A 12 V motor drives a toy car's gearbox through this small gear. Distances in mm from the motor's face.

- Shaft: 2.3 diameter, ending at 14. Four knurl ridges, 2.44 over their crests, run from 6 to 12. A fixed boss round the shaft ends at 3. The shaft floats 0.25 either way along its axis.
- Mating wheel: acetal, 72 teeth, module 0.7, 20 degrees, shift -0.55, teeth thinned by 0.25 for backlash, tip radius 25.7, at 28.7 centres, between 5.4 and 11.4. Ratio 7.2:1.
- The motor is fitted with this gear already on it, through a 10.1 hole.
- 12,000 rpm, both ways; 0.10 N m at stall. It must not slip on the shaft.
- 300,000 a year.

A ratio of 7.2 to a 72-tooth wheel means 10 teeth. At 20 degrees these need a shift of about 0.42 modules to escape undercut; they get 0.55. The tips then measure 9.0 mm across and pass the 10.1 mm hole. The roots are cut deep, which leaves 0.24 mm under the wheel's long teeth.

The gear has one straight section from end to end, so it can be pressed in a toothed die and sintered, with no cutting. Steel stands the motor's speed and the press fit.

The 2.35 mm bore slips over the plain shaft, and only the knurl's ridges cut in, by 0.045 mm each. The wall under the teeth is 1.6 mm. I expect the joint to hold about 0.6 N m, to be tested, against 0.10 at stall. With 10.5 mm of length, the gear ends flush with the shaft and 0.5 mm off the boss; the shaft's float can bring that down to 0.25 mm. Both ends have a lead-in, so it fits either way up.

The model, in OpenSCAD:

```openscad
// Motor pinion. Its lower end lies on z = 0, which is 3.5 from the motor's face.

$fn = 96;
eps = 0.01;

// Teeth
count = 10;
module_size = 0.7;
pressure_angle = 20;
shift = 0.55;    // profile shift, in modules
addendum = 0.9;  // in modules
dedendum = 1.6;  // in modules; the tip clearance allows for moulded centres
thinning = 0;    // of each tooth at the pitch circle, for backlash

pitch_r = module_size * count / 2;
tip_r = pitch_r + module_size * (shift + addendum);
root_r = pitch_r + module_size * (shift - dedendum);

PINION_L = 10.5;
PINION_BORE = 2.35;  // slips over the plain shaft, so that only the ridges of its knurl cut in
PUNCH_LAND = 0.15;   // flat at the foot of the pinion's lead-ins
LEAD_IN = 0.4;

flank_steps = 12;
root_steps = 24;

function polar(radius, angle) = radius * [cos(angle), sin(angle)];

// The lead-in of a hole that opens at height z, upward (1) or downward (-1).
module mouth(d, z, way) {
    translate([0, 0, z])
        rotate([way < 0 ? 180 : 0, 0, 0])
            translate([0, 0, -LEAD_IN])
                cylinder(r1 = d / 2, r2 = d / 2 + LEAD_IN + eps, h = LEAD_IN + eps);
}

// Involute teeth with round roots, one of them along +x.
module gear_outline() {
    deg = 180 / PI;
    base_r = pitch_r * cos(pressure_angle);
    step = 360 / count;
    thickness = module_size * (PI / 2 + 2 * shift * tan(pressure_angle)) - thinning;
    half = (thickness / (2 * pitch_r) + tan(pressure_angle)) * deg - pressure_angle;

    // each flank begins just over the base circle, as the root lies deeper
    first = 0.06;
    last = sqrt(pow(tip_r / base_r, 2) - 1);
    rolls = [for (k = [0:flank_steps]) first + (last - first) * sqrt(k / flank_steps)];
    flank = [for (t = rolls) [base_r * sqrt(1 + t * t), half - t * deg + atan(t)]];

    // round root through the feet of two flanks and the root circle, centred between the teeth
    foot = polar(flank[0][0], step / 2 - flank[0][1]);
    root_c = (foot * foot - root_r * root_r) / (2 * (foot[0] - root_r));
    round_r = root_c - root_r;
    sweep = atan2(foot[1], root_c - foot[0]);
    root = [for (k = [1:root_steps - 1])
        let (a = sweep * (2 * k / root_steps - 1))
        [root_c - round_r * cos(a), round_r * sin(a)]];

    polygon([for (i = [0:count - 1])
        let (at = i * step, mid = at + step / 2)
        each concat(
            [for (p = flank) polar(p[0], at - p[1])],
            [polar(tip_r, at)],
            [for (k = [flank_steps:-1:0]) polar(flank[k][0], at + flank[k][1])],
            [for (p = root) [p[0] * cos(mid) - p[1] * sin(mid), p[0] * sin(mid) + p[1] * cos(mid)]]
        )
    ]);
}

module pinion() {
    difference() {
        linear_extrude(height = PINION_L) gear_outline();
        translate([0, 0, -eps]) cylinder(d = PINION_BORE, h = PINION_L + 2 * eps);
        mouth(PINION_BORE + 2 * PUNCH_LAND, 0, -1);
        mouth(PINION_BORE + 2 * PUNCH_LAND, PINION_L, 1);
    }
}

pinion();
```
